Inside a battery cabinet, signal and supply harnesses 6.5 to 7 mm thick drop from above to a flat steel deck and then run on along it. At three such places a small post on the deck must hold the harness upright with one cable tie, less than 6 mm wide and 78 above the deck, so that it turns onto the deck in a fixed place; the next tie follows within about 50. The harness lies against the post's flat face, and only its own weight and the pull of fitting load the post. Indoors, 3,000 posts a year.

A cable tie round a plain strip would slide down under the harness's weight. So the post has a neck: two round-ended notches, 6 high, leave 8 of its 20 mm width at 78 above the deck. The tie sits in them and can move neither up nor down, and a neck hardly wider than the harness lets it draw tight round both. The post ends at 90, which leaves 9 mm of full width above the notches.

The rest is an angle in 2 mm DC01, with a foot of 22 for welding to the deck. The foot points away from the harness, whose face stays flat and free down to the bend.

It is laser-cut and bent once, cheap enough for 3,000 a year without a die. Tumbling takes off the burrs that could cut into the insulation, and the post is powder coated with the frame.

The part in FreeCAD (millimetres):

```python
"""Tie post. Stands on the deck where a harness drops to it; a cable tie sits in its neck. The harness lies on the face y = 0."""

import math
import FreeCAD as App
import Part
from FreeCAD import Vector

TIE_POST_W, TIE_POST_H, TIE_POST_FOOT, TIE_POST_T, TIE_NECK, TIE_NECK_Z = 20, 90, 22, 2, 8, 78


def folded(height, foot, t, x):
    """Section at x of sheet t thick, standing on a foot along +y; the inside radius of the bend is t."""
    r = 2 * t  # outside radius
    k = math.sqrt(0.5)
    outer_mid = Vector(x, r - r * k, r - r * k)
    inner_mid = Vector(x, r - t * k, r - t * k)
    edges = [
        Part.LineSegment(Vector(x, 0, height), Vector(x, 0, r)),
        Part.Arc(Vector(x, 0, r), outer_mid, Vector(x, r, 0)),
        Part.LineSegment(Vector(x, r, 0), Vector(x, foot, 0)),
        Part.LineSegment(Vector(x, foot, 0), Vector(x, foot, t)),
        Part.LineSegment(Vector(x, foot, t), Vector(x, r, t)),
        Part.Arc(Vector(x, r, t), inner_mid, Vector(x, t, r)),
        Part.LineSegment(Vector(x, t, r), Vector(x, t, height)),
        Part.LineSegment(Vector(x, t, height), Vector(x, 0, height)),
    ]
    return Part.Face(Part.Wire([e.toShape() for e in edges]))


def slot(x, z, length, width):
    """Slot along x in the plane y = 0, centred on (x, z); length is overall."""
    r = width / 2
    a, b = x - length / 2 + r, x + length / 2 - r
    edges = [
        Part.LineSegment(Vector(a, 0, z - r), Vector(b, 0, z - r)),
        Part.Arc(Vector(b, 0, z - r), Vector(b + r, 0, z), Vector(b, 0, z + r)),
        Part.LineSegment(Vector(b, 0, z + r), Vector(a, 0, z + r)),
        Part.Arc(Vector(a, 0, z + r), Vector(a - r, 0, z), Vector(a, 0, z - r)),
    ]
    return Part.Face(Part.Wire([e.toShape() for e in edges]))


stand = folded(TIE_POST_H, TIE_POST_FOOT, TIE_POST_T, -TIE_POST_W / 2).extrude(Vector(TIE_POST_W, 0, 0))
for s in (-1, 1):
    notch = slot(s * TIE_POST_W / 2, TIE_NECK_Z, TIE_POST_W - TIE_NECK, 6)
    stand = stand.cut(notch.extrude(Vector(0, TIE_POST_T, 0)))

result = stand.removeSplitter()
Part.show(result)
```
